This is the housing over the knives of a radio-controlled mower. It carries the engine and hangs on four arms that raise and lower it. Datum: the crankshaft's axis and the engine's seat.

- Engine: four M8 bolts at ±72 mm each way, shaft downward.
- Alternator: two M8 bolts at ±72 mm, 215 mm to the rear, with a 60 mm pulley below the seat. It must slide 23 mm toward the engine and 13 mm away, for its belt.
- Together they weigh about 21 kg. Four ribs, welded on, help the sheet to carry them: two angles below, which run fore and aft 90 mm to each side, and two ribs 38 mm high on top, which run across 114 mm ahead and 114 mm behind.
- The knives sweep a 530 mm circle, with their undersides 90 mm below the seat.
- Suspension points stand on top at ±255 mm, 83 mm ahead and 215 mm behind.
- Frame plates leave 602 mm of width, and the bolt ends that stand out from them 562 mm.
- Stones must be held in at the sides and rear. Grass enters from the front, past a rubber curtain on four M6 bolts at ±78 and ±234 mm, 22 mm below the seat.

The seat has to be flat and the sides deep, which suits one sheet of 3.42 mm S235, laser-cut and folded down on four sides. Pressing would need a large die for only 600 a year.

The deck is 556 mm wide. That leaves 3 mm to the bolt ends on each side, and nearly 10 mm between the knife tips and the inside of the skirts. Skirts and rear wall reach 96 mm down, 6 mm below the knives, so a stone thrown level meets steel. The skirts also run on past the rear wall. The front lip is only 36 mm deep: it stiffens the edge and holds the curtain, while grass passes below it.

The top has a 100 mm hole for the crankshaft and a 70 mm one for the alternator's pulley. The alternator's bolts run in slots with 36 mm of travel, the sum of both movements.

The model, in build123d:

```python
"""Deck. Its top lies at z = 0, the crankshaft on the z axis."""

import math
from build123d import *

SIDES = (-1, 1)  # left, right
FRAME_T = 3.42
CLEAR = {4: 4.5, 5: 5.5, 6: 6.6, 8: 9, 10: 11}  # clearance holes
CUT_HEIGHT = 120
DECK_Z, DECK_HALF, DECK_FRONT, DECK_REAR, SKIRT_Z, LIP_H = 210, 278, 365, -325, CUT_HEIGHT - 6, 36
SKIRT_REAR = -380
CURTAIN_Z = 188
CURTAIN_BOLTS = (-234, -78, 78, 234)
ENGINE_BOLT = 72  # four M8 on a circle of 203
ALTERNATOR_Y, ALTERNATOR_PULLEY = -215, 60
ALTERNATOR_IN, ALTERNATOR_OUT = 23, 13  # the alternator slides in to take the belt, and out to tension it, as ISO 155 asks


def polar(radius, angle, about=(0, 0)):
    return about[0] + radius * math.cos(math.radians(angle)), about[1] + radius * math.sin(math.radians(angle))


def heading(a, b):
    return math.degrees(math.atan2(b[1] - a[1], b[0] - a[0]))


def swerve(a, b, c):
    """How far a line turns to the left at b."""
    return (heading(b, c) - heading(a, b) + 180) % 360 - 180


def beside(points, distance, closed=False):
    """The line that runs at this distance to the left of the given one."""
    out, last = [], len(points) - 1
    for k, p in enumerate(points):
        a, c = points[k - 1], points[(k + 1) % len(points)]
        turn = swerve(a, p, c) if closed or 0 < k < last else 0
        way = heading(a, p) if closed or k else heading(p, c)
        out.append(polar(distance / math.cos(math.radians(turn / 2)), way + turn / 2 + 90, p))
    return out


def figure(points):
    """A flat face through corners (u, v) or (u, v, radius)."""
    edges, ends = [], []
    for a, p, c in zip(points[-1:] + points, points, points[1:] + points[:1]):
        radius, turn = p[2] if len(p) > 2 else 0, swerve(a, p, c)
        back = radius * math.tan(math.radians(abs(turn) / 2))
        ends.append((polar(back, heading(p, a), p), polar(back, heading(p, c), p)))
        if back > 1e-6:
            edges.append(Edge.make_tangent_arc(ends[-1][0], polar(1, heading(a, p)), ends[-1][1]))
    edges += [Edge.make_line(a[1], b[0]) for a, b in zip(ends, ends[1:] + ends[:1]) if math.dist(a[1], b[0]) > 1e-6]
    face = Face(Wire.combine(edges)[0])
    return face if face.normal_at().Z > 0 else -face


def folded(points, thickness, radius=None):
    """The section of a bent sheet that lies to the left of the line; radius is the inside one."""
    radius = radius or thickness
    left = [False, *(swerve(*points[k - 1:k + 2]) > 0 for k in range(1, len(points) - 1)), False]
    near = [(*p, radius + thickness * turn) for p, turn in zip(points, left)]
    far = [(*p, radius + thickness * (not turn)) for p, turn in zip(beside(points, thickness), left)]
    return figure([near[0][:2], *near[1:-1], near[-1][:2], far[-1][:2], *far[-2:0:-1], far[0][:2]])


def holes(diameter, *places):
    with Locations(*places):
        Circle(diameter / 2, mode=Mode.SUBTRACT)


def across(y):
    """A sketch plane with x and z at y; a negative extrusion runs forward."""
    return Plane.XZ.offset(-y)


def block(x, y, z, radius=0, mode=Mode.ADD):
    """A box between limits; a radius, if given, rounds its edges."""
    solid = Solid.make_box(x[1] - x[0], y[1] - y[0], z[1] - z[0], Plane((x[0], y[0], z[0])))
    add(solid.fillet(radius, solid.edges()) if radius else solid, mode=mode)


def rod(start, way, diameter, length, mode=Mode.ADD):
    add(Solid.make_cylinder(diameter / 2, length, Plane(start, z_dir=way)), mode=mode)


ENGINE_BOLTS = [(a * ENGINE_BOLT, b * ENGINE_BOLT) for a in SIDES for b in SIDES]
ALTERNATOR_BOLTS = [(side * ENGINE_BOLT, ALTERNATOR_Y) for side in SIDES]

bend, skirt, flat, wall = 2 * FRAME_T, SKIRT_Z - DECK_Z, DECK_HALF - 2 * FRAME_T, DECK_HALF - FRAME_T - 1
with BuildPart() as deck:
    with BuildSketch():
        Polygon((-flat, DECK_REAR + bend), (flat, DECK_REAR + bend), (flat, DECK_FRONT - bend), (-flat, DECK_FRONT - bend), align=None)
        holes(100, (0, 0))
        holes(ALTERNATOR_PULLEY + 10, (0, ALTERNATOR_Y))
        with Locations(*[(x, y + (ALTERNATOR_IN - ALTERNATOR_OUT) / 2) for x, y in ALTERNATOR_BOLTS]):
            SlotCenterToCenter(ALTERNATOR_IN + ALTERNATOR_OUT, CLEAR[8], rotation=90, mode=Mode.SUBTRACT)
        holes(CLEAR[8], *ENGINE_BOLTS)
    extrude(amount=-FRAME_T)
    with BuildSketch(across(DECK_REAR + 2 * bend)):
        add(folded([(DECK_HALF, -bend - 4), (DECK_HALF, 0), (flat, 0)], FRAME_T))
        mirror(about=Plane.YZ)
    extrude(amount=DECK_REAR - DECK_FRONT + 4 * bend)
    for side in SIDES:
        with BuildSketch(Plane.YZ.offset(side * DECK_HALF)):
            add(figure([(SKIRT_REAR, skirt, 6), (DECK_FRONT + 10, skirt, 20), (DECK_FRONT + 10, -bend - 4, 6), (SKIRT_REAR, -bend - 4, 6)]))
        extrude(amount=-side * FRAME_T)
    with BuildSketch(Plane.YZ):
        add(folded([(DECK_FRONT, -LIP_H), (DECK_FRONT, 0), (DECK_FRONT - bend, 0)], FRAME_T))
        add(folded([(DECK_REAR + bend, 0), (DECK_REAR, 0), (DECK_REAR, -2 * bend)], FRAME_T))
    extrude(amount=flat - bend, both=True)
    block((-wall, wall), (DECK_REAR, DECK_REAR + FRAME_T), (skirt, -2 * bend))  # the rear wall reaches below the knives, as the skirts do
    for x in CURTAIN_BOLTS:
        rod((x, DECK_FRONT, CURTAIN_Z - DECK_Z), (0, -1, 0), CLEAR[6], FRAME_T, Mode.SUBTRACT)

result = deck.part
```
